Rear cover of a turning air cylinder, and its mount on the spindle. Stations run forward from the mounting face; angles start at a host bolt.

- Host: 150 mm spigot, 4.5 tall; four M8 on 164 mm.
- Cylinder body: 187 mm outside, 150 mm bore, joint at 18; on 168 mm, four M6 at 45°, 6 mm dowel at 20°.
- Piston: 149.7 mm, must stop at 24. Two 8 mm pins on 124 mm at 45° reach back to 13. Inside 94 mm diameter it clears to 28.5.
- Twelve springs, 16 mm, on 114 mm from 0°, seated at 9.
- Sleeve tail: 69.8 mm, sealed, reaching back to 16.
- Collet seat: 89.98 mm disc, front face at 15.5, pulling forward with 11.5 kN; on 80 mm, four M4 at 60°, 4 mm dowel at 285°.
- Radial M8 lock screw at 105°, station 10.5, 10 mm head sunk.

0.7 MPa, 3,500 rpm, 400 a year.

Run-out starts here, so the 150 H6 recess and the front spigot are ground to one axis. The spigot is 150.01 mm, a light press that leaves the body almost no play. The plate is 42CrMo4, turned from a slug in two chuckings, then drilled from both sides and across.

The seat's bore ends in a ledge at 15.5, so the 11.5 kN goes into solid steel and not into M4 screws. The sleeve's tail runs in a 70 mm bore with an O-ring groove. A 92 mm boss, 2 mm high, gives that groove a front wall.

Spring pockets are 16.5 mm wide and 15 deep, which leaves 4 mm above the host recess. The pin sockets are 8.2 mm and 12 deep, 1 mm more than the pins reach. At 105° the lock screw's hole passes midway between two pockets. A blind 9 mm hole opposite balances it.

The model, in CadQuery:

```python
"""Back plate."""

import math
import cadquery as cq

BREAK = 0.3  # small edges, and the mouths of tapped and reamed holes
EDGE = 0.5  # edges and lead-ins of fits
RIM_EDGE = 0.8  # outer rims and thread starts
LEAD = 1.0  # lead-ins for O-rings
DRILL_POINT = 118
FLANGE_D = 187
X_BODY = 18
BOLTS = 4
BOLT_CIRCLE = 164
BOLT_HOLE_D = 9  # ISO 273 clearance for M8
REGISTER_D, REGISTER_DEPTH = 150, 5  # H6 recess for the spindle adapter, whose bore must clear the collet's tail
CYLINDER_D = 150
SPIGOT_D = CYLINDER_D + 0.01  # a light press, so that the body has no play on the plate that carries the register
X_PLATE_FACE = 24  # rear stop
PLATE_BOSS_D, X_PLATE_BOSS = 92, 26
PLATE_SCREWS, PLATE_SCREW_CIRCLE, PLATE_SCREW_ANGLE = 4, 168, 45
DOWEL_D, DOWEL_L, DOWEL_ANGLE = 6, 16, 20  # clocks the back plate on the body
DOWEL_PRESS, DOWEL_SLIP = 0.02, 0.1  # one hole is reamed so much under, its mate drilled so much over
DOWEL_DEPTH = DOWEL_L / 2 + 0.5
REAM_STOCK, REAM_ROOM = 0.2, 1  # the drill is so much smaller, and goes so much deeper
PINS, PIN_CIRCLE, PIN_ANGLE = 2, 124, 45  # keep the piston from turning
PIN_SOCKET_D, PIN_SOCKET_DEPTH = 8.2, 12
SPRINGS, SPRING_CIRCLE = 12, 114
POCKET_D = 16.5
X_SPRING = 9
TAIL_BORE_D = 70
TAIL_D = TAIL_BORE_D - 0.2  # only its O-ring touches the back plate
LOCK_ANGLE, X_LOCK = 105, 10.5
LOCK_SINK_D, LOCK_SINK_DEPTH, LOCK_SINK_EDGE = 11, 7, 0.7
SEAT_BORE_D = 90
X_SEAT_FACE = 15.5
SEAT_SCREWS = 4
SEAT_SCREW_CIRCLE = 80
SEAT_SCREW_ANGLE = LOCK_ANGLE - 45
SEAT_DOWEL_D = 4
SEAT_DOWEL_DEPTH = 5.5
SEAT_DOWEL_ANGLE = LOCK_ANGLE + 180
BALANCE_D, BALANCE_DEPTH = 9, 11.5  # in the mounting face, against the lock screw's hole
GROOVE_W = 2.65
TAIL_GROOVE = (TAIL_D + 3.3, 21.6, GROOVE_W)
SPIGOT_GROOVE = (CYLINDER_D - 3, 19.5, GROOVE_W)
PITCH = {4: 0.7, 5: 0.8, 6: 1.0, 8: 1.25}
CLEARANCE = {4: 4.5, 6: 6.6}
COUNTERBORE = {4: (7.6, 4.5), 6: (11, 7)}
SEAT_TAP = (4, 6, 7.5)
LOCK_TAP = (8, 20.5, 49.5)


def core_diameter(d, pitch):
    """Bore of a nut before its thread is cut."""
    return d - pitch


def point_length(d):
    """Length of a twist drill's point."""
    return d / 2 / math.tan(math.radians(DRILL_POINT / 2))


def half_section(origin, *corners):
    """Points (radius, z) from corners (diameter, station, chamfer), which run forward along the outside and back through the bore."""
    places = [cq.Vector(corner[0] / 2, corner[1] - origin, 0) for corner in corners]
    points = []
    for before, here, after, corner in zip(places[-1:] + places, places, places[1:] + places[:1], corners):
        cut = [here + (other - here).normalized() * corner[2] for other in (before, after)] if len(corner) > 2 else [here]
        points += [(point.x, point.y) for point in cut]
    return points


PLATE_SECTION = half_section(
    0,
    (FLANGE_D, 0, RIM_EDGE), (FLANGE_D, X_BODY, EDGE), (SPIGOT_D, X_BODY), (SPIGOT_D, X_PLATE_FACE, EDGE),
    (PLATE_BOSS_D, X_PLATE_FACE), (PLATE_BOSS_D, X_PLATE_BOSS, EDGE), (TAIL_BORE_D, X_PLATE_BOSS, LEAD),
    (TAIL_BORE_D, X_SEAT_FACE, EDGE), (SEAT_BORE_D, X_SEAT_FACE), (SEAT_BORE_D, REGISTER_DEPTH, EDGE),
    (REGISTER_D, REGISTER_DEPTH), (REGISTER_D, 0, EDGE))


def turned(points):
    """A half section, revolved about Z."""
    return cq.Workplane("XZ").polyline(points).close().revolve(360, (0, 0, 0), (0, 1, 0))


def groove(origin, floor_d, station, width, surface_d):
    """The room of a ring groove, from its floor out through the surface that it is cut in."""
    mouth_d = surface_d + math.copysign(2, surface_d - floor_d)
    inner, outer = sorted((floor_d, mouth_d))
    return turned(half_section(origin, (outer, station), (outer, station + width), (inner, station + width), (inner, station)))


def bore_tool(*steps, edge=0.0, flat=False):
    """The room of a stepped hole that goes down from z = 0. Steps are (diameter, depth); each ends in a drill's point unless flat."""
    hole = cq.Workplane("XZ")
    for i, (d, depth) in enumerate(steps):
        mouth = [(d / 2 + edge, 0), (d / 2, -edge)] if edge and i == 0 else [(d / 2, 0)]
        bottom = -depth if flat else -depth - point_length(d)
        points = [(0, 0), *mouth, (d / 2, -depth), (0, bottom)]
        hole = hole.polyline(points).close().revolve(360, (0, 0, 0), (0, 1, 0))
    return hole


def tapped_hole(thread, tapped, drilled):
    """A blind tapped hole, the thread at its major diameter."""
    return bore_tool((thread, tapped), edge=BREAK, flat=True).union(
        bore_tool((core_diameter(thread, PITCH[thread]), drilled)))


def reamed_hole(d, press, depth):
    """A blind hole that grips a dowel of diameter d."""
    return bore_tool((d - press, depth), edge=BREAK, flat=True).union(bore_tool((d - REAM_STOCK, depth + REAM_ROOM)))


def screw_sink(thread, depth):
    """Counterbore and clearance hole for a cap screw."""
    return bore_tool(COUNTERBORE[thread], (CLEARANCE[thread], depth), flat=True)


def turn(axis, angle):
    """A turn about an axis through the origin."""
    return cq.Location((0, 0, 0), axis, angle)


def on_circle(circle_d, count, angle, z, rear=False):
    """Places on a pitch circle in a face at z, with their Z out of that face."""
    return [
        turn((0, 0, 1), angle + 360 * k / count) * cq.Location((circle_d / 2, 0, z)) * turn((1, 0, 0), 180 * rear)
        for k in range(count)]


def on_rim(radius, count, angle, z):
    """Places round a cylinder at z, with their Z pointing outward."""
    return [
        turn((0, 0, 1), angle + 360 * k / count) * cq.Location((radius, 0, z)) * turn((0, 1, 0), 90)
        for k in range(count)]


def at(places, tool):
    """Copies of a tool at the given places."""
    return cq.Compound.makeCompound([tool.val().moved(place) for place in places])


plate = (
    turned(PLATE_SECTION)
    .cut(groove(0, *SPIGOT_GROOVE, SPIGOT_D))
    .cut(groove(0, *TAIL_GROOVE, TAIL_BORE_D))
    .copyWorkplane(cq.Workplane("XY", origin=(0, 0, X_PLATE_BOSS)))
    .polarArray(BOLT_CIRCLE / 2, 0, 360, BOLTS)
    .hole(BOLT_HOLE_D)
    .cut(at(on_circle(PLATE_SCREW_CIRCLE, PLATE_SCREWS, PLATE_SCREW_ANGLE, 0, rear=True), screw_sink(6, X_BODY)))
    .cut(at(on_circle(PLATE_SCREW_CIRCLE, 1, DOWEL_ANGLE, X_BODY),
            bore_tool((DOWEL_D + DOWEL_SLIP, DOWEL_DEPTH), edge=BREAK)))
    .cut(at(on_circle(SPRING_CIRCLE, SPRINGS, 0, X_PLATE_FACE),
            bore_tool((POCKET_D, X_PLATE_FACE - X_SPRING), edge=EDGE, flat=True)))
    .cut(at(on_circle(PIN_CIRCLE, PINS, PIN_ANGLE, X_PLATE_FACE),
            bore_tool((PIN_SOCKET_D, PIN_SOCKET_DEPTH), edge=EDGE)))
    .cut(at(on_circle(SEAT_SCREW_CIRCLE, SEAT_SCREWS, SEAT_SCREW_ANGLE, X_SEAT_FACE, rear=True),
            tapped_hole(*SEAT_TAP)))
    .cut(at(on_circle(SEAT_SCREW_CIRCLE, 1, SEAT_DOWEL_ANGLE, X_SEAT_FACE, rear=True),
            reamed_hole(SEAT_DOWEL_D, DOWEL_PRESS, SEAT_DOWEL_DEPTH)))
    .cut(at(on_rim(FLANGE_D / 2, 1, LOCK_ANGLE, X_LOCK),
            bore_tool((LOCK_SINK_D, LOCK_SINK_DEPTH), edge=LOCK_SINK_EDGE)))
    .cut(at(on_rim(FLANGE_D / 2, 1, LOCK_ANGLE, X_LOCK), tapped_hole(*LOCK_TAP)))
    .cut(at(on_circle(PLATE_SCREW_CIRCLE, 1, LOCK_ANGLE + 180, 0, rear=True),
            bore_tool((BALANCE_D, BALANCE_DEPTH), edge=BREAK)))
)

result = plate
```
